Inside a survey drone's left front wing, a fitting must hand a lift rotor's 130 N, acting 137 mm ahead of the spar, from the rotor's strut to that spar. Inside its 0.8 mm skins the wing is a Clark Y of 284 mm chord, thickened by a tenth. From the leading edge at the rotor's station, y aft and z up, the 24.8 mm spar runs spanwise at y = 92, z = 10.8; a 16 mm strut tube comes through the lower skin at y = 120, leaning aft 58° from the skin's normal and reaching 28 mm in, and four flanged M4 nuts, 7.5 mm across and 7 long, sit 21 mm to each side at y = 68 and 184. Three 3 mm square stringers pass under the upper skin at y = 103, 140 and 179, lower stringers end 29.5 mm to each side, leads run spanwise near y = 162, z = 4 to 14, and the motor's leads leave the tube's inner end; 60 are needed a year.

Bores in three directions inside a wing's contour suit nylon powder printing. The part is built with its walls lying in the layers, so that the load doesn't pull the layers apart.

Three chordwise walls, 2.4 mm thick, join a floor on the lower skin to a sleeve round the spar. The rotor twists the spar joint with 130 × 0.137 = 17.8 N m. Over 58 mm of glued length that is only 0.3 MPa of shear.

The tube's seat is a 22 mm boss with a 16.3 mm bore. The bore runs 8 mm past the tube's end, through the middle wall, so that the motor's leads come out freely. Windows of 30 × 21.5 mm let the other leads pass.

Each nut has its own 13.5 mm boss, with its flange bearing on top. Slots 3.4 mm wide fit over the upper stringers and set the socket's angle. At 58 mm wide it just fits between the lower stringers' ends, which set its station.

The model, in CadQuery:

```python
"""Left front strut socket.

The origin is the leading edge at the wing's root: x outward, y aft along the chord, z up. The rotor's station is at x = 553.
"""

import math
import cadquery as cq

BOND = 0.1
WING_WALL = 0.8
FOIL = [(0, 3.5, 3.5), (0.3, 4.4, 2.7), (1.25, 5.45, 1.93), (2.5, 6.5, 1.47), (5, 7.9, 0.93), (10, 9.6, 0.36), (15, 10.68, 0.09), (20, 11.36, 0),
        (30, 11.7, 0), (40, 11.4, 0), (50, 10.52, 0), (60, 9.15, 0), (70, 7.3, 0), (76, 5.95, 0)]
FOIL_THICKENING = 1.1
SOLE_FROM = 20  # the bottom is flat from this station aft

FRONT_STRINGERS = [(station, 8, 1075) for station in (36, 49, 63)]  # station in per cent of the chord; start from the root; length
FRONT_SETTING = 7
place = cq.Location((147, 318, 304), (1, 0, 0), -FRONT_SETTING)
root_chord = 284
spar_d, spar_y, spar_z = 24.8, 92, 10.8
strut_y = 120
plate = (60, 192)
motor = (274, 195)
cable_way = (144, 174, -0.5, 21)
ROTOR_X = 700
STRUT_PLATE_W = 58
STRUT_LEAD = 10  # the tube's axis meets the motor plate this far past the rotor's
SLOT_PLAY = 0.4
STRINGER = 3
STRUT_TUBE_D = 16
STRUT_TUBE_IN = 28
STRUT_SCREW_X = 21
STRUT_LEAD_WAY = 8  # the tube's seat runs on this far through the socket's middle web, for the motor's leads
STRUT_NUT_D = 7.5
STRUT_NUT_L = 7


def foil_spot(station, height):
    """A point of the aerofoil of chord 1."""
    return cq.Vector(station / 100, (height - FOIL[0][1] * (1 - station / 100)) * FOIL_THICKENING / 100)


stations = [math.sqrt(r[0]) for r in FOIL]
upper = cq.Edge.makeSpline([foil_spot(r[0], r[1]) for r in FOIL], parameters=stations)


def foil_row(station):
    """The upper side of the aerofoil of chord 1 at a station: (y, z, the normal's y and z)."""
    p = upper.positionAt(math.sqrt(station), mode="parameter")
    t = upper.tangentAt(math.sqrt(station), mode="parameter")
    return p.x, p.y, -t.y, t.x


def foil_point(row, out=0.0):
    """A point (y, z) of the skin's inside, or out beyond it."""
    y, z, ny, nz = row
    return WING_WALL + y * (root_chord - WING_WALL) + ny * out, z * root_chord + nz * out


def rod(d, plane, start, end):
    return cq.Workplane(plane).workplane(offset=start).circle(d / 2).extrude(end - start)


# the top from the nose to the end of its curve, and the flat part of the bottom
tail = foil_spot(*FOIL[-1][:2])
t = (cq.Vector(1, 0) - tail).normalized()
top = [(0, 0, -1, 0), *(foil_row(r[0]) for r in FOIL[1:-1]), (tail.x, tail.y, -t.y, t.x)]
flat = foil_spot(SOLE_FROM, 0)
t = (cq.Vector(1, 0) - flat).normalized()
bottom = [(flat.x, flat.y, t.y, -t.x), (1, 0, 0, -t.x)]

x, half = ROTOR_X - place.toTuple()[0][0], STRUT_PLATE_W / 2
start, end = plate
middle = (start + end) / 2
ahead, behind, low, high = cable_way
seat = WING_WALL + BOND + STRUT_NUT_L

# the flat underside where the strut meets it: z into the wing
(ya, za), (yb, zb) = (foil_point(row, WING_WALL) for row in bottom)
sole = cq.Plane(origin=(x, strut_y, za + (zb - za) * (strut_y - ya) / (yb - ya)), xDir=(1, 0, 0), normal=(0, za - zb, yb - ya))

# the strut's axis where it enters the wing
foot = place.inverse * cq.Location((ROTOR_X, motor[0] - STRUT_LEAD, motor[1]))
axis = cq.Plane(origin=sole.origin, xDir=(1, 0, 0), normal=sole.origin - cq.Vector(*foot.toTuple()[0]))

screws = [(u, v - strut_y) for u in (-STRUT_SCREW_X, STRUT_SCREW_X) for v in (start + 8, end - 8)]
spar = cq.Workplane("YZ", origin=(x, spar_y, spar_z))

# the room between the skins
inside = (
    cq.Workplane("YZ", origin=(x - half, 0, 0))
    .spline([foil_point(row, -BOND) for row in top], parameters=stations)
    .lineTo(*foil_point(bottom[1], -BOND))
    .lineTo(*foil_point(bottom[0], -BOND))
    .close()
    .extrude(2 * half)
    .intersect(cq.Workplane(origin=(x, middle, 15)).box(2 * half + 10, end - start, 90))
)

# three webs with the cable way through them
window = (
    cq.Workplane(origin=(x, (ahead + behind) / 2, (low + high) / 2))
    .box(2 * half + 2, behind - ahead, high - low)
    .edges("|X").fillet(4)
)
socket = (
    cq.Workplane(origin=(x, middle, 15))
    .pushPoints([(-half + 1.2, 0), (0, 0), (half - 1.2, 0)])
    .box(2.4, end - start, 90)
    .cut(window)
)

# end wall, floor, and the seats of the spar, the tube and the nuts
socket = (
    socket
    .union(cq.Workplane(origin=(x, end - 1, 15)).box(2 * half, 2, 90))
    .union(cq.Workplane(sole).workplane(offset=-1).moveTo(0, middle - strut_y).rect(2 * half + 4, end - start + 4).extrude(4))
    .union(spar.circle((spar_d + 4.5) / 2).extrude(half + 1, both=True))
    .union(rod(STRUT_TUBE_D + 6, axis, -25, STRUT_TUBE_IN))
    .union(cq.Workplane(sole).pushPoints(screws).circle((STRUT_NUT_D + 6) / 2).extrude(seat))
    .intersect(inside)
)

# bores of the spar, the tube and the nuts
socket = (
    socket
    .cut(spar.circle(spar_d / 2 + BOND).extrude(40, both=True))
    .cut(rod(STRUT_TUBE_D + 0.3, axis, -30, STRUT_TUBE_IN + STRUT_LEAD_WAY))
    .cut(cq.Workplane(sole).workplane(offset=-1).pushPoints(screws).circle(STRUT_NUT_D / 2 + BOND).extrude(seat + 2))
)

# slots for the upper stringers: y toward the skin
slot_floor = -STRINGER / 2 - BOND
for station, inner_end, length in FRONT_STRINGERS:
    row = foil_row(station)
    slot = cq.Plane(origin=(inner_end, *foil_point(row, -BOND - STRINGER / 2)), xDir=(0, row[3], -row[2]), normal=(1, 0, 0))
    socket = socket.cut(
        cq.Workplane(slot)
        .moveTo(0, (slot_floor + STRINGER) / 2)
        .rect(STRINGER + SLOT_PLAY, STRINGER - slot_floor)
        .extrude(length)
    )

result = socket
```
